This part presses an air filter onto its seat in a hospital robot, and must let a technician change the filter by hand. Measure from the filter's centre, x along the rails, y across them.
- Filter: 170 × 170 × 45 mm, with a 4 mm foam gasket on each face; gasket opening 154 × 154 mm.
- It lies between two rails, 226 mm long and 9.525 mm thick, centred at y = ±90.3 mm. Their free ends stand 50.8 mm off the seat and have M5 threads, 14 mm deep, at x = ±104 mm.
- The filter slides out along x while this part stays in the robot.
- A soft silicone cuff with a 176 mm square flange and a 154 mm opening is bonded to the outer face. It allows a few millimetres of travel.
- 20 m³/h of room air passes through, with peroxide vapour in it. We build 120 robots a year, with one filter each.

The frame must squeeze both gaskets evenly, by an amount that doesn't depend on the technician. It therefore lands on the rails' ends. Filter and gaskets are 53 mm thick when free and the rails are 50.8 mm deep, so each gasket gives up 1.1 mm and no more.

It is a laser-cut plate of 4.76 mm 5052, anodised against the vapour, 226 × 198.5 mm with a 154 mm opening to match the gaskets. Four 5.5 mm holes pass M5 thumb screws into the rails, 9 mm from the edges. At x = ±104 mm the screws' 20 mm heads clear the cuff's flange by 6 mm.

Five turns back the frame off by 4 mm. That is more than the 2.2 mm of total squeeze, so the filter comes free while the screws stay in their threads. The long sides span 208 mm between screws, and their flatness under the foam's force is still to be tested.

CAD program (build123d, mm):

```python
"""Filter frame."""

import math
from build123d import *

SIDES = (1, -1)
PLATE = 4.76
CLEAR = {3: 3.4, 4: 4.5, 5: 5.5, 6: 6.6, 8: 9}


def sin(angle):
    return math.sin(math.radians(angle))


def cos(angle):
    return math.cos(math.radians(angle))


def pairs(*points):
    """Each point and its twin across the middle plane."""
    return [(s * x, *rest) for x, *rest in points for s in SIDES]


def grid(x, y, about=(0, 0)):
    return [(about[0] + sx * x, about[1] + sy * y) for sx in SIDES for sy in SIDES]


def outline(points):
    """The face inside these corners; a third number rounds its corner."""
    corners, ends = [Vector(p[0], p[1]) for p in points], []
    for k, (p, c) in enumerate(zip(points, corners)):
        a, b = (corners[k - 1] - c).normalized(), (corners[(k + 1) % len(points)] - c).normalized()
        r, half = p[2] if len(p) > 2 else 0, a.get_angle(b) / 2
        back = r * cos(half) / sin(half)
        ends.append((c + a * back, c + (a + b).normalized() * (r / sin(half) - r) if r else c, c + b * back))
    edges = []
    for (a, middle, b), (following, _, _) in zip(ends, ends[1:] + ends[:1]):
        edges += [Edge.make_three_point_arc(a, middle, b)] if a != b else []
        edges += [Edge.make_line(b, following)] if b != following else []
    face = Face(Wire(edges))
    return face if face.normal_at().Z > 0 else -face


def box_outline(x0, x1, y0, y1, r=0):
    return outline([(x0, y0, r), (x1, y0, r), (x1, y1, r), (x0, y1, r)])


def pierce(d, points):
    with Locations(*points):
        Circle(d / 2, mode=Mode.SUBTRACT)


def make_plate(shape, t, hole_sets, openings=()):
    with BuildPart() as plate:
        with BuildSketch():
            add(shape)
            for d, points in hole_sets:
                pierce(d, points)
            for opening in openings:
                add(opening, mode=Mode.SUBTRACT)
        extrude(amount=t)
    return plate.part


FILTER_SIZE = 170
GUIDE_T = 9.525
GUIDE_L = 226
GUIDE_AT = (FILTER_SIZE + 1 + GUIDE_T) / 2
GUIDE_HOLES = pairs((104, 0))
FILTER_HOLES = grid(GUIDE_HOLES[0][0], GUIDE_AT)
FILTER_OPEN = FILTER_SIZE - 16


def square(size, r=8):
    return box_outline(-size / 2, size / 2, -size / 2, size / 2, r)


x, y = GUIDE_L / 2, GUIDE_AT + 9

result = make_plate(box_outline(-x, x, -y, y, 6), PLATE, [(CLEAR[5], FILTER_HOLES)], [square(FILTER_OPEN)])
```
